The last hose in a pool cleaner's line joins the other hoses to the vacuum regulator near the skimmer. Both of those offer a male end, so this length carries a separate female cuff of LDPE at each end. We need 50,000 a year.

With its cuffs fitted it measures 1,000 mm from mouth to mouth. From each mouth, the cuff's socket for the hose starts at 40 mm, where it is 39.1 mm across, and opens to 39.4 mm at about 54 mm. The joint is permanent and must not leak air.

Inside there is up to 0.3 bar of vacuum, and 5 m³/h of water. The hose lies in sun and chlorinated water, and must bend easily as the cleaner wanders. Rubber weights with a 43.6 mm bore slide along it and must stay where they are put.

Vacuum is what could spoil a soft hose. A plain LDPE tube with a 1 mm wall would flatten at about 0.09 bar (200 MPa × (1/19.2)³ ÷ 3.2), far short of 0.3 bar. Corrugations fix that without a thicker wall. They stand 2.6 mm high at 7 mm pitch, which makes the wall more than ten times as stiff against flattening, and still lets the hose bend.

Blow moulding forms the whole length in one piece. The roots are 39.4 mm across outside, which leaves a bore of about 37 mm and a flow of 1.3 m/s. The crests are 44.6 mm across, so a weight's 43.6 mm bore grips them.

Each end is a plain neck, 14 mm long, that tapers from 39.4 to 39.1 mm to match the cuff's socket. Only its outside has to be true, and the mould controls that. It is fused into the cuff. The hose itself is 920 mm long, and the cuffs make up the rest.

CAD program (CadQuery, mm):

```python
"""End hose. Takes a female cuff at both ends: it joins the last section to the regulator."""

import cadquery as cq

HOSE_LENGTH, HOSE_CREST_R, HOSE_ROOT_R, HOSE_PITCH = 1000, 22.3, 19.7, 7
HOSE_WALL, MALE_LENGTH = 1, 38
CUFF_LENGTH = 54
CUFF_DEPTH = MALE_LENGTH + 2


def hose_profile():
    """A hose's outside as (r, z): a neck for the female cuff, corrugations, and a second neck."""
    neck = [(HOSE_ROOT_R - 0.15, CUFF_DEPTH), (HOSE_ROOT_R, CUFF_LENGTH)]
    corners = list(neck)
    for z in range(CUFF_LENGTH + 2, HOSE_LENGTH - (CUFF_LENGTH + HOSE_PITCH), HOSE_PITCH):
        corners += [(HOSE_ROOT_R, z), (HOSE_CREST_R, z + 0.9), (HOSE_CREST_R, z + 4.1), (HOSE_ROOT_R, z + 5)]
    return [*corners, *[(r, HOSE_LENGTH - z) for r, z in reversed(neck)]]


def hose_wall():
    """The section through one wall of a hose."""
    outside = [cq.Vector(r, z, 0) for r, z in hose_profile()]
    normals = [(b - a).normalized().cross(cq.Vector(0, 0, -1)) for a, b in zip(outside, outside[1:])]
    shifts = [
        cq.Vector(-1, 0, 0),
        *[(m + n) * (1 / (1 + m.dot(n))) for m, n in zip(normals, normals[1:])],
        cq.Vector(-1, 0, 0),
    ]
    inside = [p + shift * HOSE_WALL for p, shift in zip(outside, shifts)]
    return cq.Workplane("XZ").polyline([(p.x, p.y) for p in outside + inside[::-1]]).close()


result = hose_wall().revolve(360, (0, 0, 0), (0, 1, 0), clean=False)
```
